Keep road water and grit off the inboard face of a car's front brake disc, at least over its rear part. Measured inboard from the wheel's mounting face, the disc's face is at 56 mm, from 94 to 148 mm radius, and it draws its cooling air in at the inner edge. The guard is clamped at 60 mm between the wheel bearing's flange and the knuckle, by four M12 bolts on 56 mm radius at 45, 135, 255 and 345 degrees; an 82 mm spigot passes through its middle. The knuckle's ribs come up to 68 mm, and the root of its neck, above the bearing, to 66 mm. At the rear the lip of the steering stop stands between 61 and 67 mm; it begins 127 mm behind the wheel's axis and lies 7 to 56 mm below it. The caliper and its carrier fill the front, centred 19 degrees above horizontal. Stones, salt and vibration; 40,000 a year.

The guard lies in a bolted joint, so it should be thin and flat there: 1 mm DC01 sheet, blanked, pressed and dip painted all over against salt.

The middle hole is 83.5 mm, which clears the 82 mm spigot, and the bolts get 13 mm holes. Left flat, the sheet would run only 4 mm from the disc and could trap a stone. Between 74 and 82 mm radius it steps back by 4 mm, so the gap becomes 8 mm. A shallow round bead at 109 mm radius stiffens the free edge; going much deeper would meet the knuckle's ribs.

A closed sheet would also starve the disc of air. Ten 14 mm holes on 93 mm radius lie opposite the disc's air inlet. The outline is cut away at the front for the caliper and carrier. From the top round the rear to the bottom its edge lies at 148 to 153 mm radius, so it covers the disc's face to the rim; an edge at 120 to 133 mm would leave the outer 15 to 28 mm open to water and grit. The exception is a notch beside the steering stop's lip: from the height of the wheel's axis to 62 mm below it, the edge stays 120 mm behind the axis. There the lip itself screens the disc, but a gap of 6 to 11 mm round it stays open to water and grit.

The part in CadQuery (millimetres):

```python
"""Splash guard.

Z = 0 is the wheel's mounting face and +Z points outboard, so depths inboard are negative.
X points forward and Y up; angles run from X toward Y.
"""

from math import cos, radians, sin
import cadquery as cq

DISC_BACK = -56
OUTER_FLANGE = (-48, -60)
HUB_BOLT_R, HUB_BOLT_ANGLES = 56, (45, 135, 255, 345)
HUB_BOLTS = [(HUB_BOLT_R * cos(radians(a)), HUB_BOLT_R * sin(radians(a))) for a in HUB_BOLT_ANGLES]
GUARD_T = 1
GUARD_HOLE = 83.5
PARTING = -80
HUB_SEAT = OUTER_FLANGE[1] - GUARD_T


def outline(corners):
    """A sketch through corners (x, y) or (x, y, radius)."""
    points = [c[:2] for c in corners]
    sketch = cq.Sketch().polygon([*points, points[0]])
    for x, y, *radius in corners:
        if radius:
            sketch = sketch.vertices(cq.selectors.NearestToPointSelector((x, y, 0))).fillet(radius[0]).reset()
    return sketch


def turned(profile):
    """A solid round about Z from corners (r, z)."""
    return cq.Workplane("XZ").placeSketch(outline(profile)).revolve(360, (0, 0, 0), (0, 1, 0))


# The rear covers the disc out to its rim at 148, but for a notch round the steering stop's lip
GUARD_OUTLINE = [(56, 42, 12), (22, 82, 10), (22, 148, 10), (-150, 148, 140), (-150, 0, 3), (-120, 0, 6), (-120, -62, 6), (-138, -62, 3), (-96, -148, 140), (36, -148, 80),
                 (100, -84, 10), (62, -44, 10), (70, -12, 12)]
GUARD_ROWS, GUARD_VENT_D = [(74, 0), (82, 4), (104, 4), (109, 6), (114, 4)], 14
GUARD_VENTS = [(93 * cos(radians(a)), 93 * sin(radians(a))) for a in range(105, 300, 20)]


def guard_face(lift):
    return [(0, HUB_SEAT + lift), *[(r, HUB_SEAT + lift - depth, 5) for r, depth in GUARD_ROWS], (170, HUB_SEAT + lift - GUARD_ROWS[-1][1])]


result = (
    cq.Workplane("XY", origin=(0, 0, DISC_BACK))
    .placeSketch(outline(GUARD_OUTLINE))
    .extrude(PARTING - DISC_BACK)
    .intersect(turned(guard_face(0) + guard_face(GUARD_T)[::-1]))
    .pushPoints([(0, 0)])
    .hole(GUARD_HOLE)
    .pushPoints(HUB_BOLTS)
    .hole(13)
    .pushPoints(GUARD_VENTS)
    .hole(GUARD_VENT_D)
)
```
